Design the black strip that wraps the front left flank of a toy robot's white chest, just above the waist, where hands grip it; 100,000 are needed a year. From the floor, the centreline and the seam plane between front and rear shell, the chest is 30 mm in half width and 25.3 mm deep at 84 mm up, 34.2 and 29.3 mm at 94 mm, and 38.5 and 33.2 mm at 106 mm, with a full oval section. At the seam the strip meets a rear strip that spans heights of about 89 to 97 mm, and toward the middle a raised bar ends about 18 mm from the centreline; the 2 mm shell has two fore-and-aft holes of 2.15 mm, one 25 mm out and 94.3 mm up with an inner flat 17.5 mm ahead of the seam, the other 29.2 mm out and 93.2 mm up.

Hands rub this strip, so its colour has to go right through: black ABS, injection moulded. It follows the chest at 0.05 mm and stands 1.2 mm proud, which makes it 1.15 mm thick. At the seam it spans the same heights as the rear strip and stops 0.05 mm short. Its inner end narrows to a rounded tip 21 mm from the centreline, clear of the raised bar.

Both pegs are 2 mm thick and point straight back, the way the mould opens. The one near the tip is heat-staked on the flat inside. The other is plain, reaches through the wall and keeps the strip from turning. The skin faces sideways near the seam, where a peg drawn this way couldn't enter it, so with pegs alone only the strip's own stiffness would hold the last 17 mm or so: they lie 0.05 mm off the flank and can't grip it. That end is the weak spot if a child picks at it. Left loose, it could be bent off by hand: a pull of 4 N there would put 68 N mm on a section of about 7 by 1.15 mm, which is some 44 MPa, about where ABS yields. So those 17 mm are also bonded with ABS solvent cement when the strip goes on, and held against the flank until it grips; the shell is ABS too, and the 0.05 mm gap leaves room for the cement. It stops 1 mm short of the edges, to keep off the white shell. The same pull then bends only that last millimetre, with 4 N mm and under 3 MPa.

The part in FreeCAD (millimetres):

```python
"""Flank strip front left."""

import math
import FreeCAD as App
import Part
from FreeCAD import Vector

WALL = 2.0  # body shells
DRAFT = 1.0
SEAM_DRAFT = 2.5  # sculpted skins where they meet at a seam
END_DRAFT = 1.5  # their flat ends
GLUE_GAP = 0.05  # takes the solvent cement that bonds the last 17 mm before the seam
TRIM = 1.2  # black trims stand so high on their shell
PEG_D = 2.0
STAKE_HEAD = (3.8, 3.0, 1.1)
LEAD_IN = 0.3

CHEST_HALF_W = {84: 30, 94: 34.2, 106: 38.5, 118: 42.6, 128: 45.5, 138: 46.5, 147: 46.5, 155: 45.8, 161: 44.2, 165: 42.2, 167: 40.6}
CHEST_DEPTH = (25.3, 29.3, 33.2, 36.2, 37.3, 36.8, 33.5, 28.3, 21.5, 14, 8)
CHEST_FULL = (2.6, 2.6, 2.7, 2.9, 3.1, 3.2, 3.2, 3.2, 3.2, 3.2, 3.2)
CHEST = tuple(zip(CHEST_HALF_W, CHEST_HALF_W.values(), CHEST_DEPTH, CHEST_FULL))
FLANK = ((38, 88.3), (38, 96.3), (24, 97.6), (21, 94.6), (23.5, 91.2))
STUDS = {(25, 94.3): 17.5}  # place, and depth of the land
PEGS = [(29.2, 93.2)]
Z = Vector(0, 0, 1)
OUT = Vector(0, -1, 0)  # out of the mould


def tan(degrees):
    return math.tan(math.radians(degrees))


def polar(r, degrees):
    return r * math.cos(math.radians(degrees)), r * math.sin(math.radians(degrees))


def spot(u, v, h):
    """The point at u across, v up and h out of the mould."""
    return Vector(u, -h, v)


def slopes(rows):
    rates = [[(q - p) / (b[0] - a[0]) for p, q in zip(a, b)] for a, b in zip(rows, rows[1:])]
    return [rates[0], *([2 * p * q / (p + q) if p * q > 0 else 0 for p, q in zip(a, b)] for a, b in zip(rates, rates[1:])), rates[-1]]


CHEST_SLOPES = slopes(CHEST)


def between(u):
    """The chest's row at u, on curves through the given rows that never overshoot them."""
    rows = CHEST
    u = min(max(u, rows[0][0]), rows[-1][0])
    k = min(sum(row[0] <= u for row in rows), len(rows) - 1) - 1
    step = rows[k + 1][0] - rows[k][0]
    t = (u - rows[k][0]) / step
    return [(1 - t) ** 2 * ((1 + 2 * t) * a + t * step * p) + t * t * ((3 - 2 * t) * b + (t - 1) * step * q)
            for a, b, p, q in zip(rows[k], rows[k + 1], CHEST_SLOPES[k], CHEST_SLOPES[k + 1])][1:]


def section(u, grow):
    """Half width, depth, fullness and lean of a skin that is grown (or shrunk) all round."""
    near = [(between(u + along), across) for along, across in (polar(grow, a) for a in range(0, 181, 10))]
    pick = max if grow > 0 else min
    half, depth = (pick(row[k] + across for row, across in near) for k in (0, 1))
    return half, depth, between(u)[2], min(tan(SEAM_DRAFT) * depth, half / 2)


def height(u, v, grow):
    """How far a skin stands from the seam at u, v."""
    half, depth, n, lean = section(u, grow)
    r = 0.0
    for step in (0.5 ** k for k in range(1, 14)):
        if (half - lean * (r + step)) * (1 - (r + step) ** n) ** (1 / n) > abs(v):
            r += step
    return (depth + 1) * r - 1


def spaced(places, steps, count):
    """count places that lie at even steps along a curve."""
    run = [0]
    for step in steps:
        run.append(run[-1] + step)
    picks = []
    for k in range(count):
        s = run[-1] * k / (count - 1)
        i = min(sum(r <= s for r in run), len(steps)) - 1
        picks.append(places[i] + (places[i + 1] - places[i]) * (s - run[i]) / steps[i])
    return picks


def arch(n, aspect):
    """Points at even steps over a half superellipse."""
    def point(t):
        return math.copysign(abs(math.cos(t)) ** (2 / n), math.cos(t)), round(abs(math.sin(t)), 12) ** (2 / n)

    turns = [math.pi * (1 - math.cos(k * math.pi / 200)) / 2 for k in range(201)]
    fine = [(v, h * aspect) for v, h in map(point, turns)]
    return [point(t) for t in spaced(turns, [math.dist(a, b) for a, b in zip(fine, fine[1:])], 15)]


def spline(points, start, end):
    """A cubic spline through points at parameters 0, 1, 2..., with the given end derivatives."""
    inner = list(points)
    for _ in range(50):
        padded = [inner[1] - start * 2, *inner, inner[-2] + end * 2]
        inner = [(p * 6 - a - b) * 0.25 for p, a, b in zip(points, padded, padded[2:])]
    poles = [points[0], points[0] + start * (1 / 3), *inner[1:-1], points[-1] - end * (1 / 3), points[-1]]
    curve = Part.BSplineCurve()
    curve.buildFromPolesMultsKnots(poles, [4] + [1] * (len(points) - 2) + [4], [float(k) for k in range(len(points))], False, 3)
    return curve.toShape()


def chest(grow):
    """A half body lofted through its rows; it reaches 1 mm past the seam, and its ends have draft."""
    first, last = CHEST[0][0] - grow, CHEST[-1][0] + grow
    fine = [first + (last - first) * k / 60 for k in range(61)]
    sizes = [section(u, grow)[:2] for u in fine]
    steps = [math.hypot(fine[1] - first, max(abs(p - q) for p, q in zip(a, b))) for a, b in zip(sizes, sizes[1:])]
    wires = []
    for u in spaced(fine, steps, min(max(round(sum(steps) / 5), 7), 17)):
        half, depth, n, lean = section(u, grow)
        shear = tan(END_DRAFT) * (1 - 2 * (u - first) / (last - first))

        def at(v, h):
            return spot(v, u + shear * h, h)

        points = [at((half - lean * h) * v, (depth + 1) * h - 1) for v, h in arch(n, (depth + 1) / half)]
        step = sum((a - b).Length for a, b in zip(points, points[1:])) / 14
        start, end = ((at(-lean, way * (depth + 1)) - at(0, 0)).normalize() * step for way in (1, -1))
        wires.append(Part.Wire([spline(points, start, end), Part.LineSegment(points[-1], points[0]).toShape()]))
    return Part.makeLoft(wires, True, False, False, 8)


def inset(outline, by):
    """The outline moved inward."""
    ring = [Vector(u, v, 0) for u, v in outline]
    turn = math.copysign(1, sum(a.cross(b).z for a, b in zip(ring, ring[1:] + ring[:1])))
    normals = [Z.cross(b - a).normalize() * turn for a, b in zip(ring, ring[1:] + ring[:1])]
    moved = [p + (a + b) * (by / max(1 + a.dot(b), 0.4)) for p, a, b in zip(ring, normals[-1:] + normals, normals)]
    return [(p.x, p.y) for p in moved]


def loop(outline, level):
    """The flank outline as a wire at one height; its tip is a curve through three points."""
    a, b, c, d, e = (spot(u, v, level) for u, v in outline)
    tip = Part.BSplineCurve()
    tip.interpolate([c, d, e])
    return Part.Wire([Part.LineSegment(a, b).toShape(), Part.LineSegment(b, c).toShape(),
                      tip.toShape(), Part.LineSegment(e, a).toShape()])


def prism(outline, low, high, true_at):
    """The outline drawn out of the mould; it narrows by the draft, and is true to size at true_at."""
    return Part.makeLoft([loop(inset(outline, (h - true_at) * tan(DRAFT)), h) for h in (low, high)], True, True)


def peg(at, tip, root):
    """A plain peg under a trim, with a lead-in."""
    r = PEG_D / 2
    lead_in = Part.makeCone(r - LEAD_IN, r, LEAD_IN, spot(*at, tip), OUT)
    return lead_in.fuse(Part.makeCylinder(r, root - tip - LEAD_IN, spot(*at, tip + LEAD_IN), OUT))


def stud(at, land, root):
    """A peg that is heat-staked to a head on the land inside its shell."""
    foot, top, high = STAKE_HEAD
    head = Part.makeCone(top / 2, foot / 2, high, spot(*at, land - high), OUT)
    return head.fuse(Part.makeCylinder(PEG_D / 2, root - land, spot(*at, land), OUT))


def pegs(root):
    """The trim's studs up to their root, and its plain peg, which reaches through the wall under the surface."""
    plain = [peg((x, z), height(z, x, -WALL), root) for x, z in PEGS]
    return plain + [stud(at, land, root) for at, land in STUDS.items()]


def flank_strip():
    part = prism(FLANK, GLUE_GAP, 35, true_at=20)
    part = part.cut(chest(GLUE_GAP))
    part = part.multiFuse(pegs(30))
    return part.common(chest(TRIM))


result = flank_strip()
Part.show(result)
```
